Please draw the piece that carries a stepper motor's spacer on the end plate of a screw axis, true to the screw.

All sizes are from the screw axis and the plate's outer face. A bearing unit's spigot, 36 mm in diameter, stands 5 mm out of the plate and is true to the screw. Three M4 screws come through the plate at 30 mm left, right and above, and enter 8 mm. At 31 mm below the axis an M8 sensor comes out 16.3 mm, with a nut 13 mm across flats and 4 mm high on the plate. That nut must be reachable with a thin spanner.

On the other side sits the spacer, with a 46 mm spigot 2 mm long. Four M5 screws on a 47.14 mm square pass through it and enter 10 mm. A locknut, 24 mm in diameter, turns on the screw up to 14 mm out.

Width limit 80 mm. It carries a motor of under 1 kg and 1.26 N·m, no thrust. 500 a year, indoors.

Motor and screw must share an axis, so the piece pilots on the bearing unit's spigot and not on its screws. A 36 H7 bore takes that spigot, and a 46 H7 register, 9 mm deep, takes the spacer. Both are bored in the first set-up. The locknut turns freely inside them.

The loads are small. 6061-T6 plate, milled to 68 mm square and 16 mm thick, has room for the two bores end to end and for 10 mm of M5 thread. It is anodised black.

The sensor leaves no place for a fourth M4 below the axis, so three hold the piece. A 9 mm notch, open at the bottom edge, lets the sensor pass and lets the adapter go on after it. Around the notch, a recess 30 mm wide and 5 mm deep clears the 4 mm nut and admits a thin spanner.

CAD program (CadQuery, mm):

```python
"""Adapter. Pilots on the bearing unit's spigot and carries the spacer; z = 0 lies on the end plate's outer face."""

import cadquery as cq

EDGE = 0.5  # edge break and lead-in
M4 = 4
M5 = 5
PLATE_W = 68
PLATE_R = 3
SENSOR_DROP = 31
ADAPTER_T, ADAPTER_SCREW_R = 16, 30
ADAPTER_SCREWS = [(ADAPTER_SCREW_R, 0), (0, ADAPTER_SCREW_R), (-ADAPTER_SCREW_R, 0)]
NOTCH_W = 9  # passes the sensor
SPANNER_W, SPANNER_DROP, SPANNER_DEPTH, SPANNER_R = 30, 22, 5, 5  # room for that sensor's nut and a thin spanner
REGISTER_D, REGISTER_DEPTH = 46, 9  # takes the spacer's spigot
FIXED_SPIGOT_D = 36
MOTOR_PATTERN = 47.14


def grid(dx, dy):
    return [(-dx / 2, -dy / 2), (dx / 2, -dy / 2), (dx / 2, dy / 2), (-dx / 2, dy / 2)]


MOTOR_HOLES = grid(MOTOR_PATTERN, MOTOR_PATTERN)

top = cq.Workplane("XY", origin=(0, 0, ADAPTER_T))

adapter = (
    cq.Workplane("XY")
    .box(PLATE_W, PLATE_W, ADAPTER_T, centered=(True, True, False))
    .edges("|Z")
    .fillet(PLATE_R)
    .copyWorkplane(top)
    .pushPoints([(0, 0)])
    .cboreHole(FIXED_SPIGOT_D, REGISTER_D, REGISTER_DEPTH)  # both H7
    .faces("<Z or >Z")
    .edges()
    .chamfer(EDGE)
)

notch = (
    cq.Workplane("XY")
    .center(0, -PLATE_W / 2)
    .slot2D(2 * (PLATE_W / 2 - SENSOR_DROP) + NOTCH_W, NOTCH_W, 90)
    .extrude(ADAPTER_T)
)
spanner_room = (
    cq.Workplane("XY")
    .box(SPANNER_W, PLATE_W / 2, SPANNER_DEPTH, centered=(True, True, False))
    .edges("|Z")
    .fillet(SPANNER_R)
    .translate((0, -SPANNER_DROP - PLATE_W / 4, 0))
)

result = (
    adapter.cut(notch)
    .cut(spanner_room)
    .copyWorkplane(top)
    .pushPoints(ADAPTER_SCREWS)
    .hole(M4)
    .copyWorkplane(top)
    .pushPoints(MOTOR_HOLES)
    .hole(M5)  # M5 on the NEMA 23 square
)
```
